- Job: foot of an outdoor camera bracket. It carries a two-part arm that turns on it and is clamped to it. 50,000 a year.
- Datum: wall plane and pan axis.
- Wall: three evenly spaced screws on a 55 mm circle, one at the top; 3.5 to 4.2 mm, heads up to 8 mm.
- Arm: rear face 28 mm across, 25.5 mm from the wall. It closes round a 20 mm neck and pulls on a 45° shoulder, which widens to 23 mm between 2.5 and 4 mm past that face. Its cavity is free to 7.3 mm past it.
- End stop: a loose 4 mm ball in the arm, 9.2 mm below the axis and 7.1 mm past the arm's rear face, slides 4.24 mm either way. Pan must end at 183° each way.
- Cable: 5 mm, on the axis, leaving into the wall or at the bottom edge. Its stock grommet needs a 10 mm hole in a 1.5 mm panel.
- Loads: 1 N m when clamped, 2 N m at the stop.
- Rain, -25 to 45 °C; at most 80 mm across.

The arm needs a stiff, round, hard-wearing seat, and the foot needs a hollow for the cable. At 50,000 a year that is an A380 die casting, cored from behind to a wall of about 2.3 mm, or a little over 3 mm in the hub, and powder coated.

The 23 mm head beyond the 20 mm neck is an undercut along the draw, so the spigot is turned after casting. Its bore, about 16 mm wide there, leaves a wall of about 2 mm at the neck.

A lug 3.5 mm wide on the spigot's end drives the loose ball. With the ball's sideways travel it stops the arm at 183°, where a fixed stop would cost part of the turn. At 2 N m it takes 2,000/9.7 = 206 N, 2 mm above its root, or about 70 MPa.

A 1.5 mm web inside the hub holds the grommet. Wells 8.5 mm wide sink the screw heads over 4.5 mm holes. A notch 6 mm wide and 5.5 mm high at the bottom lets the cable out along the wall. The foot is 70 mm across.

CAD program (FreeCAD, mm):

```python
"""Base."""

import math
import FreeCAD as App
import Part
from FreeCAD import Vector

BASE_R, RIM_R, RIM_H, BASE_WALL = 35, 34.6, 9, 2.3
HUB_R, HUB_FOOT, HUB_STEP, SEAM = 18.3, 11, 15.5, 25.5
WALL_PCD, WELL_D, WELL_FLOOR, WALL_HOLE = 55, 8.5, 3, 4.5  # for ISO 7049 wall screws, ST3.5 to ST4.2, reached with the body tilted aside
SCREW_ANGLES = (90, 210, 330)
SPIGOT_R, HEAD_R, SPIGOT_BORE_R = 10, 11.5, 7.8  # headed spigot that the arm turns on
SPIGOT_NECK, SPIGOT_CONE, SPIGOT_L = 2.5, 4, 5  # from the seam; the cone draws the arm against the hub
WEB = 22.5  # rear face of the web in the hub that carries the grommet
NOTCH_W = 6  # side outlet for the cable
RUBBER_GROMMET_HOLE = 10  # hole in the panel
RUBBER_GROMMET_T = 1.5  # panel thickness
ARM_R = 14
LUG_W, LUG_L, LUG_H, LUG_R = 3.5, 2.6, 2, 9.7  # pan: a lug on the spigot's end

ORIGIN, X_AXIS, Z_AXIS = Vector(0, 0, 0), Vector(1, 0, 0), Vector(0, 0, 1)


def outline(points):
    """A face through points (u, v), or (u, v, r) where the corner is rounded."""
    corners = [Vector(p[0], p[1], 0) for p in points]
    joints = []  # the points where each corner starts and ends, with the middle of its arc
    for i, point in enumerate(points):
        corner = corners[i]
        if len(point) == 2:
            joints.append((corner, None, corner))
            continue
        r = point[2]
        back = (corners[i - 1] - corner).normalize()
        ahead = (corners[(i + 1) % len(corners)] - corner).normalize()
        half = back.getAngle(ahead) / 2
        reach = r / math.tan(half)
        middle = corner + (back + ahead).normalize() * (r / math.sin(half) - r)
        joints.append((corner + back * reach, middle, corner + ahead * reach))

    edges = []
    for i, (start, middle, end) in enumerate(joints):
        edges.append(Part.LineSegment(joints[i - 1][2], start).toShape())
        if middle is not None:
            edges.append(Part.Arc(start, middle, end).toShape())
    return Part.Face(Part.Wire(edges))


def upright(points):
    """An outline of (x, z) in the XZ plane."""
    return outline(points).rotated(ORIGIN, X_AXIS, 90)


def turned(*points):
    """The solid of revolution about z of an outline of (radius, z)."""
    return upright(points).revolve(ORIGIN, Z_AXIS, 360)


def rounded_rectangle(w, h, r, centre):
    face = outline([(-w / 2, -h / 2, r), (w / 2, -h / 2, r), (w / 2, h / 2, r), (-w / 2, h / 2, r)])
    return face.OuterWire.translated(centre)


def slot(x1, x2, r, z):
    """A slot along x with its end arcs centred at x1 and x2."""
    return Part.Wire([
        Part.Arc(Vector(x1, r, z), Vector(x1 - r, 0, z), Vector(x1, -r, z)).toShape(),
        Part.LineSegment(Vector(x1, -r, z), Vector(x2, -r, z)).toShape(),
        Part.Arc(Vector(x2, -r, z), Vector(x2 + r, 0, z), Vector(x2, r, z)).toShape(),
        Part.LineSegment(Vector(x2, r, z), Vector(x1, r, z)).toShape(),
    ])


def base_room():
    """The hollow behind the base, less its screw bosses"""
    rim, hub = BASE_R - BASE_WALL, HUB_R - BASE_WALL
    room = turned((0, 0), (rim, 0), (rim - 0.5, RIM_H - BASE_WALL, 1), (hub - 0.4, HUB_FOOT - BASE_WALL, 2), (hub - 1.2, HUB_STEP - 2.5, 1.5),
                  (12, HUB_STEP - 1, 2), (11, WEB, 1.5), (0, WEB))
    boss_r = (WELL_D + 4.6) / 2
    draft = HUB_FOOT * math.tan(math.radians(3))
    boss = Part.makeLoft([
        slot(WALL_PCD / 2, WALL_PCD / 2 + 6, boss_r, HUB_FOOT),
        slot(WALL_PCD / 2, WALL_PCD / 2 + 6, boss_r - draft, 0),
    ], True, True)
    for angle in SCREW_ANGLES:
        room = room.cut(boss.rotated(ORIGIN, Z_AXIS, angle))

    # the inner end of each boss at the ceiling; the fillet runs on along the tangent edges
    edges = []
    for angle in SCREW_ANGLES:
        a, r = math.radians(angle), WALL_PCD / 2 - 4
        end = Vector(r * math.cos(a), r * math.sin(a), HUB_FOOT - BASE_WALL)
        edges.append(min(room.Edges, key=lambda e: e.CenterOfMass.distanceToPoint(end)))
    return room.makeFillet(0.7, edges)


def base_notch():
    face = upright([(-NOTCH_W / 2 - 0.3, 0), (NOTCH_W / 2 + 0.3, 0), (NOTCH_W / 2, 5.5, 2.5), (-NOTCH_W / 2, 5.5, 2.5)])
    return face.translated(Vector(0, -(BASE_R - 5), 0)).extrude(Vector(0, -6, 0))


def make_base():
    base = turned((0, 0), (BASE_R, 0), (RIM_R, RIM_H, 1.8), (HUB_R, HUB_FOOT, 1.5), (HUB_R - 0.6, HUB_STEP, 1.5), (ARM_R + 1, HUB_STEP + 1.5, 4), (ARM_R, SEAM),
                  (SPIGOT_R, SEAM), (SPIGOT_R, SEAM + SPIGOT_NECK), (HEAD_R, SEAM + SPIGOT_CONE), (HEAD_R, SEAM + SPIGOT_L),
                  (SPIGOT_BORE_R + 0.4, SEAM + SPIGOT_L, 0.5), (SPIGOT_BORE_R, WEB + RUBBER_GROMMET_T, 0.5), (0, WEB + RUBBER_GROMMET_T))
    lug_end = Vector(0, LUG_R, SEAM + SPIGOT_L + LUG_H)
    lug_foot = lug_end - Vector(0, 0, LUG_H + 0.6)
    draft = (LUG_H + 0.6) * math.tan(math.radians(3))
    lug = Part.makeLoft([
        rounded_rectangle(LUG_W, LUG_L, 0.5, lug_end),
        rounded_rectangle(LUG_W + 2 * draft, LUG_L + 2 * draft, 0.5 + draft, lug_foot),
    ], True, True)
    base = base.fuse(lug)
    base = base.cut(base_room()).cut(base_notch())
    base = base.cut(Part.makeCylinder(RUBBER_GROMMET_HOLE / 2, SEAM))
    well = turned((0, 0), (WALL_HOLE / 2, 0), (WALL_HOLE / 2 + 0.15, WELL_FLOOR), (WELL_D / 2 - 0.12, WELL_FLOOR), (WELL_D / 2 + 0.05, HUB_FOOT), (0, HUB_FOOT))
    well = well.translated(Vector(WALL_PCD / 2, 0, 0))
    for angle in SCREW_ANGLES:
        base = base.cut(well.rotated(ORIGIN, Z_AXIS, angle))
    return base


result = make_base()
Part.show(result)
```
